Two small ball bearings carry a drone motor's shaft. Their inner rings have to be clamped as one stack without loading the balls, and this part goes between them.
- Bearings: 6 × 15 × 5, inner rings 8.9 outside.
- Their outer rings sit against shoulders 15.5 mm apart in an aluminium housing; the bore between the shoulders is 13 mm.
- The shaft is 5.995 mm and is pushed in last, from above, when the part can no longer be seen or reached.
- An M3 end screw clamps the stack with about 1 kN. The part turns with the shaft at up to 9,650 rpm.
- The distance between the inner rings must match that motor's own shoulders within 0.02 mm, also when hot.
- 4,000 a year.

Length is what counts here. I turn the spacer from 6061-T6, so it grows with heat like the aluminium housing, and face it in the second chucking to the measured distance of its own housing, nominally 15.5 mm. The bearings' widths then don't matter.

The sleeve is 8.6 mm outside, just inside the 8.9 mm inner rings, so it touches nothing that stands still. The 6.2 mm bore clears the shaft by 0.1 mm all round. Its end faces have about 22 mm², so 1 kN gives roughly 46 MPa.

A loose sleeve would drop to one side before the shaft arrives. A 12.4 mm rim, 1.5 mm wide at mid-length, keeps it within 0.3 mm of centre in the 13 mm bore. The shaft then meets a step of 0.2 mm at most, and the 0.3 mm chamfers in the bore lead it through. Both ends are alike, so it can go in either way up.

CAD program (OpenSCAD, mm):

```openscad
// Bearing spacer.

$fn = 96;

TUBE_TOP = 27.5;
BEARING_W = 5;
LOWER_BEARING_Z = 2;
UPPER_BEARING_Z = TUBE_TOP - BEARING_W;
SPACER_Z = LOWER_BEARING_Z + BEARING_W;
SPACER_L = UPPER_BEARING_Z - SPACER_Z;  // of the housing's metal, and paired with it within 0.02
SPACER_BORE = 6.2;
SPACER_D = 8.6;
SPACER_RIM = [12.4, 1.5];  // the rim centres it until the shaft comes
LEAD_IN = 0.3;

bore = SPACER_BORE / 2;
out = SPACER_D / 2;
rim = SPACER_RIM[0] / 2;
low = (SPACER_L - SPACER_RIM[1]) / 2;
high = (SPACER_L + SPACER_RIM[1]) / 2;

module spacer() {
    rotate_extrude()
        polygon([
            [bore + LEAD_IN, 0],
            [out, 0],
            [out, low],
            [rim, low],
            [rim, high],
            [out, high],
            [out, SPACER_L],
            [bore + LEAD_IN, SPACER_L],
            [bore, SPACER_L - LEAD_IN],
            [bore, LEAD_IN]
        ]);
}

spacer();
```
